A bought swivel caster has to be carried under the front end of a steel rocker beam, on an indoor carrier that is rented out and gets rough use.

- Caster: top plate 78 × 78 mm and 4 mm thick, with clearance holes for four M6 screws on a 60 mm square. The screws go in from below.
- Beam: S235, 15 mm wide, running fore and aft. Its middle lies 12.5 mm outboard of the swivel axis, and its lower edge can be cut to suit this part's height.
- Load: 700 N upward from the wheel, which trails the swivel axis by 25 mm and may point any way.
- The caster must be replaceable; this part stays with the beam for life.
- Quantity: 400 a year.

The caster's plate is far wider than the beam's 15 mm edge, so something must spread the load between them. A flat square of S235, laser-cut and welded under the beam, does it.

It measures 84 × 84 mm, which leaves 3 mm round the caster's plate. The thickness is 8 mm. When the wheel trails inboard, its force acts 12.5 + 25 = 37.5 mm from the beam's middle: 700 N × 37.5 mm = 26 Nm, or 29 MPa in a section 84 × 8 mm. The same thickness gives an M6 screw room for 6 mm of thread.

The four holes are tapped through, so a caster comes off from below with one key and no nuts. The beam's near side passes 7 mm from the outboard threads, so it doesn't cover them. The corners have a radius of 10 mm.

The model, in OpenSCAD:

```openscad
// Caster pad.

$fn = 96;

SIDES = [-1, 1];  // left, right

// The four corners of a dx by dy hole pattern.
function corners_of(dx, dy) =
    [for (sx = SIDES, sy = SIDES) [sx * dx / 2, sy * dy / 2]];

CASTER_BOLTS = corners_of(60, 60);
PAD_W = 84;
PAD_T = 8;
eps = 0.01;

// Holes that go through a plate of the given thickness at each place.
module holes(places, diameter, thickness) {
    for (p = places)
        translate([p[0], p[1], -eps])
            cylinder(d = diameter, h = thickness + 2 * eps);
}

difference() {
    linear_extrude(PAD_T)
        offset(r = 10)
            square(PAD_W - 2 * 10, center = true);
    holes(CASTER_BOLTS, 6, PAD_T);
}
```
